- Middle piece of a coupling that drives a cam while letting it sit off the shaft's axis by up to 0.5 mm. Datum: the cam's front face, positive toward the hub flange.
- Cam: slot 8 wide, 3 deep, 41.5 between ends, corners R2.2; bore 27.
- Hub: flange 42 across, its near face at 3.2, with two notches 8 wide, open outward from 13.2 mm radius, corners R2.2, at 90° to the cam's slot. Shaft 26 through the middle, with an R0.4 fillet where it meets the flange's near face.
- Ball cage around the cam: 50.7 to 55.9 mm diameter, ending at −0.1; it must not creep out. The bearing's outer ring leaves 57.3 mm free at its narrowest.
- 3.8 Nm peak, up to 5,500 rpm, constant small sliding in grease.
- Backlash at the lugs must stay small.
- 3,000 a year.

Crossed pairs of lugs pass the torque and leave the cam free to slide both ways. The lugs are 7.96 wide, so the play in each slot is 0.04 mm. Their load is light: about 120 N on each cam-side lug at peak.

Their lengths follow from the slots' corner radii. Lugs from 27 to 36 mm on the cam side, and from 33 to 42 on the hub side, stay on straight flanks at the full 0.5 float. They are 2.5 high and don't touch the bottom of the cam's slot.

The disc is 3 thick, with 0.1 of play on each face. Its 55 mm rim overlaps the ball cage and keeps it in, yet clears the bearing's outer ring when it floats. The bore is 27. Its edge on the hub side has a 0.5 mm chamfer at 45°, which clears the R0.4 fillet at the shaft's root at the full 0.5 float. With the disc against the flange, a sharp edge would strike that fillet when only 0.1 mm off centre.

Because the lugs slide all the time, the 42CrMo4 is hardened and their flanks are ground. The blank is turned with a ring on each face, which the mill cuts down to two lugs.

CAD program (build123d, mm):

```python
"""Oldham insert. A disc with two lugs along Y for the cam and two along X for the hub.

Z = 0 is the disc's face toward the cam, 0.1 in front of the cam's front face; Z points to the hub flange.
"""

from build123d import *

UP = (Align.CENTER, Align.CENTER, Align.MIN)
EDGE = 0.3  # broken edge
HUB_FLANGE_D = 42
FLOAT_BORE = 27  # cam and insert float 0.5 about the hub
BORE_CHAMFER = 0.5  # on the hub side, clears the R0.4 fillet at the shaft's root
INSERT_D, INSERT_T = 55, 3  # its rim keeps the ball cage in
SLOT_W = 8
LUG_H = 2.5
LUG_PLAY = 0.04
CAM_LUG_D = 36
HUB_LUG_BORE = 33

bore, rim, half = FLOAT_BORE / 2, INSERT_D / 2, (SLOT_W - LUG_PLAY) / 2
with BuildPart() as oldham:
    Cylinder(rim, INSERT_T, align=UP)
    chamfer(oldham.edges().filter_by(GeomType.CIRCLE), EDGE)
    for plane, inner_d, outer_d in ((Plane.XY.offset(INSERT_T), HUB_LUG_BORE, HUB_FLANGE_D),
                                    (Plane((0, 0, 0), x_dir=(0, 1, 0), z_dir=(0, 0, -1)), FLOAT_BORE, CAM_LUG_D)):
        with BuildSketch(plane):
            Circle(outer_d / 2)
            Circle(inner_d / 2, mode=Mode.SUBTRACT)
            Rectangle(outer_d, 2 * half, mode=Mode.INTERSECT)
        extrude(amount=LUG_H)
    ends = oldham.edges().filter_by(GeomType.LINE).group_by(Axis.Z)
    chamfer(ends[0] + ends[-1], EDGE)
    with Locations((0, 0, INSERT_T)):
        CounterSinkHole(bore, bore + BORE_CHAMFER, counter_sink_angle=90)

result = oldham.part
```
